We need the front end of a survey aircraft's body, over a satellite antenna that must receive through it. Take the front face of the nose bulkhead as datum, on the body's axis.

The body's rim stands 5 mm ahead of that face. It is 93 mm across outside, with a bore of 89 mm, and tapers forward at about 12° a side. The bulkhead has three 3.4 mm holes on a radius of 34 mm, 120° apart, one of them toward the aircraft's back; it is 3 mm thick and reached from behind.

The antenna is 28 mm across and 58 mm long, and its front edge is rounded to 6 mm. Its base is centred 15 mm ahead of the face and 21 mm toward the belly, and it leans 45° toward the back. Air meets the nose at 18 m/s, with rain, from -20 to 45 °C. We build 60 aircraft a year, with one each.

Radio has to pass, so metal and carbon are out. PA12 lets it through, and sintering makes shell and screw bosses together without a mould.

The outside carries on the body's taper from 93 mm and closes in a rounded tip 106 mm ahead of the bulkhead. That length keeps the cone wide enough for the far corner of the leaning antenna, which, rounded as it is, stands about 27 mm off the axis. It also passes the boss on the back, whose inner side lies 29.75 mm off the axis, as the cone goes on. The wall is 1.25 mm, measured across the axis, since the air load is small; it starts at 3.3 mm at the body's rim and thins to that over the first 29 mm. The tip is 3 mm thick.

A spigot of 88.4 mm enters the body's bore with 0.3 mm all round and guides the cone; the screws, with 0.2 mm of play all round in their holes, centre it. Sintering holds such a diameter only to about 0.3 mm either way. With a gap of 0.1 mm, the largest spigot would be 0.1 mm too big for the bore and need sanding; this one comes out at 88.7 mm at most, and just enters even a bore that is itself 0.3 mm tight. It rests on the bulkhead. Three bosses, 8.5 mm across and 9 mm high, stand over the holes and take M3 heat-set inserts, so no screw shows outside. A 2 mm web joins each boss to the wall.

Left dry, the seam at the body's rim lets rain creep in past the spigot. So a thin smear of neutral-cure silicone goes under the cone's shoulder, all round, just before it meets the rim. To take the cone off later, undo its screws and slit the seam with a thin blade; both faces are cleaned and get fresh silicone when it goes back.

CAD program (build123d, mm):

```python
"""Nose cone. z runs forward along the body's axis, with the bulkhead's front face at z = 738; the aircraft's back is toward -y."""

from build123d import *

HULL = [(67, 23.5), (100, 26.5), (160, 33.5), (220, 44), (280, 57.5), (340, 70), (400, 78), (470, 81.5), (520, 80), (576, 75.5), (636, 67.5), (696, 56.5), (743, 46.5)]
CONE = [(743, 46.5), (772, 37.5), (801, 25), (824, 13), (839, 4)]
CONE_Z = HULL[-1][0]  # the shoulder, sealed to the body's rim with silicone
HEIGHT = 844
WALL = 1.0
BOND = 0.3  # gap all round between spigot and bore, which takes up the spread of sintering
NOSE_DECK, CONE_SEAT_R, CONE_SCREW_R, CONE_SCREW_TURN = 735, 44.5, 34, 30
PLY = 3
INSERT_D = 4
INSERT_L = 4
BOSS_D = 8.5


def rod(d, a, b):
    way = Vector(b) - Vector(a)
    return Solid.make_cylinder(d / 2, way.length, Plane(a, z_dir=way))


UPSIDE_DOWN = Rot(180, 0, 0)


def insert_holes(places):
    return [place * rod(INSERT_D, (0, 0, 1), (0, 0, -INSERT_L - 3)) for place in places]


bosses = PolarLocations(CONE_SCREW_R, 3, CONE_SCREW_TURN).locations
with BuildPart() as cone:
    for inset, mode in ((0, Mode.ADD), (WALL * 1.25, Mode.SUBTRACT)):
        rows = [(r - inset, z) for z, r in CONE] + [(0, HEIGHT - 2.4 * inset)]
        if inset:
            rows = [(CONE_SEAT_R - 1.3, CONE_Z + 3), *rows[1:]]
        with BuildSketch(Plane.XZ):
            with BuildLine():
                Spline(*rows[:-1])
                SagittaArc(rows[-2], rows[-1], -0.7)
                r = CONE_SEAT_R - (1.3 if inset else BOND)
                foot = NOSE_DECK + PLY
                Polyline(rows[-1], (0, foot), *([(r, foot)] if inset else [(r - 0.4, foot), (r, foot + 0.4), (r, CONE_Z)]), rows[0])
            make_face()
        revolve(axis=Axis.Z, mode=mode)
    with BuildSketch(Plane.XY.offset(NOSE_DECK + PLY)):
        with PolarLocations((CONE_SCREW_R + CONE_SEAT_R - 0.8) / 2, 3, CONE_SCREW_TURN):
            Rectangle(CONE_SEAT_R - 0.8 - CONE_SCREW_R, 2)
        with Locations(*bosses):
            Circle(BOSS_D / 2)
    extrude(amount=9)
    add(insert_holes([Pos(0, 0, NOSE_DECK + PLY) * b * UPSIDE_DOWN for b in bosses]), mode=Mode.SUBTRACT)

result = cone.part
```
